A plastic housing with electrical terminals, 32 × 136 mm in plan, sits on the flat aluminium lid of a robot's tool head. Design the seal under it: the head is hosed down, and the housing is screwed down by hand. From the housing's centre, with x along its short side, four pillars of 7 mm stand directly on the lid at (4, ±10) and (−7, ±60) and hold the housing's 3 mm walls 2.1 mm above it. Wires come up at (−4, ±41) through rubber grommets whose rims are 14 mm across and 2 mm high. The yearly need is 40.

The pillars fix the gap at 2.1 mm, however hard the screws are turned. A 3 mm sheet of closed-cell EPDM foam is therefore always squeezed by 30%, enough to follow a printed housing that isn't quite flat.

The gasket covers the full 32 × 136 mm and isn't cut to a narrow frame. The 3 mm walls then land on foam all round, and a plain pad is easier to handle.

Holes of 7.5 mm let the four pillars through to the metal. They leave only 0.25 mm all round, and foam caught under a pillar would widen the gap, so the gasket is slipped over the pillars first, its adhesive face toward the lid, and is bonded on as it goes down together with the housing. Two holes of 15 mm clear the grommets' rims by 0.5 mm all round. The narrowest foam left, between an end pillar and the edge, is 4.25 mm. All of it is cut in one pass on the laser, which suits 40 pieces a year.

The model, in build123d:

```python
"""Post gasket. The housing's centre lies at x = 222, y = 0, and the lid's face at z = 0."""

import math
from collections import namedtuple
from build123d import *

Z = Vector(0, 0, 1)
SIDES = (1, -1)
BUTTON = "ISO7380"
FOAM_T = 3
Screws = namedtuple("Screws", "kind d length grip out points")


def sin(degrees):
    return math.sin(math.radians(degrees))


def tan(degrees):
    return math.tan(math.radians(degrees))


HEAD_Z = 55
HEAD_COVER_T = 3
HEAD_OUT_Z = HEAD_Z + HEAD_COVER_T
POST_HOUSING_X = (206, 238)
POST_HOUSING_Y = 68
POST_HOUSING_H = 27
POST_HOUSING_SCREWS = Screws(BUTTON, 3, 30, POST_HOUSING_H, Z, [(x, a * y, HEAD_OUT_Z + POST_HOUSING_H) for x, y in ((226, 10), (215, 60)) for a in SIDES])
POST_GROMMETS = [(218, a * 41) for a in SIDES]
POST_GROMMET_D = 10


def corner_arcs(corners, closed=True):
    """For each corner (u, v, radius): where the line before it ends, the middle of its arc if it has one, and where the next line starts."""
    points, arcs = [Vector(c[0], c[1]) for c in corners], []
    for k, (corner, p) in enumerate(zip(corners, points)):
        if len(corner) < 3 or not corner[2] or not closed and k in (0, len(points) - 1):
            arcs.append((p, None, p))
            continue
        back, on = (points[k - 1] - p).normalized(), (points[(k + 1) % len(points)] - p).normalized()
        half = back.get_angle(on) / 2
        arcs.append((p + back * corner[2] / tan(half), p + (back + on).normalized() * corner[2] * (1 / sin(half) - 1), p + on * corner[2] / tan(half)))
    return arcs


def joined(arcs):
    with BuildSketch() as sketch:
        with BuildLine():
            for k, (start, middle, end) in enumerate(arcs):
                if (start - arcs[k - 1][2]).length > 1e-6:
                    Line(arcs[k - 1][2], start)
                if middle is not None:
                    ThreePointArc(start, middle, end)
        make_face()
    return sketch.sketch


def outline(corners):
    """A polygon; a third number rounds its corner."""
    return joined(corner_arcs(corners))


def oblong(u0, u1, v0, v1, radius=0):
    return outline([(u0, v0, radius), (u1, v0, radius), (u1, v1, radius), (u0, v1, radius)])


def discs(d, *centres):
    with BuildSketch() as sketch:
        with Locations(*(centres or [(0, 0)])):
            Circle(d / 2)
    return sketch.sketch


def pad(sketch, axis, start, end, mode=Mode.ADD, place=Location()):
    """Extrudes a sketch along X (drawn in y, z), Y (in x, z) or Z (in x, y)."""
    low, high = sorted((start, end))
    plane = Plane(place * {"X": Plane.YZ.offset(low), "Y": Plane.XZ.offset(-high), "Z": Plane.XY.offset(low)}[axis].location)
    extrude(sketch.moved(plane.location), high - low, dir=plane.z_dir, mode=mode)


def pocket(sketch, axis, start, end, place=Location()):
    pad(sketch, axis, start, end, Mode.SUBTRACT, place)


with BuildPart() as p:
    pad(oblong(*POST_HOUSING_X, -POST_HOUSING_Y, POST_HOUSING_Y, 1), "Z", 0, FOAM_T)
    pocket(discs(POST_GROMMET_D + 5, *POST_GROMMETS), "Z", 0, FOAM_T)
    pocket(discs(7.5, *[point[:2] for point in POST_HOUSING_SCREWS.points]), "Z", 0, FOAM_T)

result = p.part
```
